A gear is needed that drives the hollow input sleeve of a robot's base reducer.

- Datum: the sleeve's shoulder, 100 across; heights count up from it.
- Sleeve: 90.015 diameter, with a round-ended key 12 wide and 22 long that stands 3 proud.
- Above: a ball bearing's inner ring, 90 x 98, starts at height 26. Its outer ring stands still.
- Pinion: 20 teeth, module 2.5, 20° pressure angle, on a centre distance of 127.5. Its teeth run from height -0.5 to 25.5.
- Room: 280 across; a fixed ceiling at height 27.
- Load: 43 Nm peak at the pinion, in both directions, with many starts and stops.
- Speed: up to 820 rpm, in grease.
- Play: the gear's teeth are to be 0.1 thinner than nominal.
- Quantity: 500 a year.

Centre distance and pinion settle the tooth count: 2 x 127.5/2.5 - 20 = 82 teeth, 210 mm over the tips. The face is 24 mm wide and lies within the pinion's 26 mm, so small axial errors don't shorten the contact.

The peak tooth force is 43/0.025 = 1720 N. Bending is mild, 1720/(24 x 2.5 x 0.43) = 67 MPa. Constant reversing wears the flanks, so the gear is 16MnCr5, turned, broached, hobbed, case-hardened and then ground.

Above the teeth a 2 mm collar brings the length to 26 mm and fills the space up to the bearing. At 96 mm across it touches only the inner ring.

The 90 mm bore is a light press on the sleeve. The keyway is 12.09 mm wide, so that the key still enters after quenching, and 3.3 mm deep. Retaining compound must fill the key's play at assembly, or the reversing load would hammer its flanks. The peak torque of 43 x 82/20 = 176 Nm presses on the key's flank with 3900 N, or 130 MPa over the 10 x 3 mm between its round ends.

The collar's size also suits the keyway, whose floor lies 48.3 mm from the axis and its corners 48.68 mm. The collar ends at 48 mm, so the broach cuts right through it. A 97 mm collar would end at 48.5 mm: the corners would break out of it, and between them would stand a sliver only 0.2 mm thick, which would break off and get into the bearing or the teeth.

The part in build123d (millimetres):

```python
"""Centre gear 1."""

import math
from dataclasses import dataclass
from build123d import *

CENTRE = ((0, 0),)
KEYS = {19: (6, 2.5, 2.8), 22: (6, 2.5, 2.8), 35: (10, 3, 3.3), 60: (8, 3, 3.3), 90: (12, 3, 3.3)}
KEYWAYS = {6: 6.06, 8: 8.07, 10: 10.07, 12: 12.09}


def flipped(plane):
    return Plane(plane.origin, x_dir=plane.x_dir, z_dir=-plane.z_dir)


def polar(radius, angle):
    return radius * math.cos(math.radians(angle)), radius * math.sin(math.radians(angle))


def corners(wide, high):
    return tuple((a * wide / 2, b * high / 2) for a, b in ((1, 1), (-1, 1), (-1, -1), (1, -1)))


def outline(*points):
    """A face through (u, v) corners; a third number rounds that corner."""
    shape = Face(Wire.make_polygon([p[:2] for p in points]))
    for u, v, radius in (p for p in points if len(p) == 3):
        shape = shape.fillet_2d(radius, [min(shape.vertices(), key=lambda c: math.hypot(c.X - u, c.Y - v))])
    return shape


def disc(d, u=0, v=0):
    return Face(Wire.make_circle(d / 2, Plane((u, v, 0))))


def panel(wide, high, radius=0, u=0, v=0):
    return outline(*[(u + a, v + b, radius) if radius else (u + a, v + b) for a, b in corners(wide, high)])


def pad(plane, shape, z0, z1, draft=0, mode=Mode.ADD):
    """Extrudes a sketch from z0 to z1 over a plane; with draft it narrows toward z1."""
    start = plane.offset(z0)
    if z1 < z0:
        start, shape = flipped(start), shape.mirror(Plane.XZ)
    sketch = shape if shape.normal_at().Z > 0 else -shape
    add(extrude(sketch, abs(z1 - z0), taper=draft, mode=Mode.PRIVATE).moved(start.location), mode=mode)


def bores(plane, spots, *profile):
    """A revolved profile at each spot."""
    tool = Solid.revolve(Plane.XZ * outline(*profile), 360, Axis.Z)
    return [tool.moved(plane.location * Pos(*spot)) for spot in spots]


@dataclass(frozen=True)
class GearPair:
    """Spur stage between a motor and its reducer"""
    module: float
    pinion: int
    gear: int
    width: float
    backlash: float = 0.1

    centres = property(lambda s: s.module * (s.pinion + s.gear) / 2)
    ratio = property(lambda s: s.gear / s.pinion)


GEARS_1 = GearPair(2.5, 20, 82, 24)
BEARING_1 = (90, 115, 13)
XY = Plane.XY


def involute_teeth(module, teeth, backlash):
    """The outline of a spur gear, 20 degrees, with a tooth on +x."""
    pitch = module * teeth / 2
    base, tip, root = pitch * math.cos(math.radians(20)), pitch + module, pitch - 1.25 * module
    unwind = lambda r: math.degrees(math.tan(a := math.acos(min(base / r, 1))) - a)
    half = lambda r: math.degrees((math.pi * module - 2 * backlash) / 4 / pitch) + unwind(pitch) - unwind(r)
    low = max(base, root)
    radii = [low + (tip - low) * t for t in (0, 0.12, 0.35, 0.65, 1)]
    edges = []
    for k in range(teeth):
        at, after = 360 * k / teeth, 360 * (k + 1) / teeth
        for side in (-1, 1):
            edges.append(Edge.make_spline([Vector(polar(r, at + side * half(r))) for r in radii]))
            if root < low:
                edges.append(Edge.make_line(polar(root, at + side * half(low)), polar(low, at + side * half(low))))
        edges.append(Edge.make_three_point_arc(polar(tip, at - half(tip)), polar(tip, at), polar(tip, at + half(tip))))
        edges.append(Edge.make_three_point_arc(polar(root, at + half(low)), polar(root, (at + after) / 2), polar(root, after - half(low))))
    return Face(Wire(edges))


@dataclass(frozen=True)
class Wheel:
    """A keyed gear: teeth from z = 0 to width, then a hub up to length"""
    pair: GearPair
    teeth: int
    width: float
    length: float
    hub: float
    bore: int

    tip = property(lambda s: s.pair.module * (s.teeth + 2))


GEAR_1 = Wheel(GEARS_1, GEARS_1.gear, GEARS_1.width, GEARS_1.width + 2, 96, BEARING_1[0])  # the hub ends short of the keyway's floor, so that no sliver stands there


def keyed_bore(bore, length):
    wide, _, deep = KEYS[bore]
    add(bores(XY, CENTRE, (0, 0), (bore / 2 + 0.5, 0), (bore / 2, 0.5), (bore / 2, length - 0.5), (bore / 2 + 0.5, length), (0, length)), mode=Mode.SUBTRACT)
    pad(XY, panel(bore / 2 + deep, KEYWAYS[wide], 0, (bore / 2 + deep) / 2), 0, length, mode=Mode.SUBTRACT)


wheel = GEAR_1

with BuildPart() as gear:
    pad(XY, involute_teeth(wheel.pair.module, wheel.teeth, wheel.pair.backlash), 0, wheel.width)
    pad(XY, disc(wheel.hub), wheel.width, wheel.length)
    keyed_bore(wheel.bore, wheel.length)

result = gear.part
```
